We need a piece that joins a gearmotor's shaft to a plastic drive wheel on a small robot. Measure along the shaft from the outer face of the frame's side plate.

The shaft is 4 mm across and ends at 10 mm. From 1 mm to its end it has a flat, 3.5 mm across to the far side. The wheel has a blind socket, 10.15 mm round and 7.15 mm across two flats, with its mouth at 14.8 mm and its floor at 23 mm. An M3 screw comes through that floor from outboard and reaches 5.6 mm further in; it clamps the wheel with about 500 N.

The drive stalls at 0.31 N m. The track also pulls sideways with 12 N at 31.5 mm. The owner fits and removes the piece with hex keys, and can reach it from the side only between the plate and 13 mm. Quantity: 40,000 a year, for dry indoor use.

The piece has to grip a small steel flat and hold a thread, so it is metal: 6061-T6, turned from bar, with the flats milled afterwards.

It is 22 mm long and starts 1 mm off the side plate, so it can't rub. A 4 mm bore, 10 mm deep, takes 9 mm of shaft. An M3 grub screw, 4 mm from the end, bears on the flat and lies within the 13 mm that a key can reach. The body is 12 mm across, which leaves 4 mm of wall for a 4 mm grub screw.

The nose is 10 mm round and 7 mm over its flats, with 0.15 mm of play in the socket. At 8.5 mm it is 0.3 mm longer than the socket, so the wheel seats on the nose's end and not on the shoulder. The M3 thread runs 8 mm deep for 5.6 mm of screw. Turned 0.4 mm chamfers on the nose and at the bore's mouth lead the parts together.

CAD program (CadQuery, mm):

```python
"""Hub adapter. z = 0 is the end of its nose, 23 mm from the side plate, and z points away from the plate."""

import math
import cadquery as cq

DRAFT = 1.0
ADAPTER_D, ADAPTER_L = 12.0, 22.0
NOSE_D, NOSE_AF, NOSE_L = 10.0, 7.0, 8.5
SHAFT_BORE_L, GRUB_FROM_END, NOSE_THREAD_L = 10.0, 4.0, 8.0
EDGE = 0.4
M3 = 3.0
M3_TAP_DRILL = 2.5
SHAFT_D = 4.0


def lean(height, degrees=DRAFT):
    """How far a slope of that many degrees rises over that length; here, the drill's point at the bottom of the shaft bore."""
    return abs(height) * math.tan(math.radians(degrees))


def half_section(*points):
    """The (radius, z) section of a round piece."""
    return cq.Workplane("XZ").polyline(points).close()


adapter = half_section(
    (0, 0), (NOSE_D / 2 - EDGE, 0), (NOSE_D / 2, -EDGE), (NOSE_D / 2, -NOSE_L), (ADAPTER_D / 2 - EDGE, -NOSE_L),
    (ADAPTER_D / 2, -NOSE_L - EDGE), (ADAPTER_D / 2, EDGE - ADAPTER_L), (ADAPTER_D / 2 - EDGE, -ADAPTER_L),
    (SHAFT_D / 2 + EDGE, -ADAPTER_L), (SHAFT_D / 2, EDGE - ADAPTER_L), (SHAFT_D / 2, SHAFT_BORE_L - ADAPTER_L),
    (0, SHAFT_BORE_L - ADAPTER_L + lean(SHAFT_D / 2, 20)),
).revolve(360, (0, 0, 0), (0, 1, 0))

adapter = (
    adapter
    .cut(cq.Workplane("XY").rarray(NOSE_AF + NOSE_D, 1, 2, 1).rect(NOSE_D, ADAPTER_D).extrude(-NOSE_L))
    .cut(cq.Workplane("XY").circle(M3_TAP_DRILL / 2).extrude(-ADAPTER_L))
    .cut(cq.Workplane("XY").circle(M3 / 2).extrude(-NOSE_THREAD_L))
    .cut(cq.Workplane("YZ").center(0, GRUB_FROM_END - ADAPTER_L).circle(M3 / 2).extrude(ADAPTER_D))
)

result = adapter
```
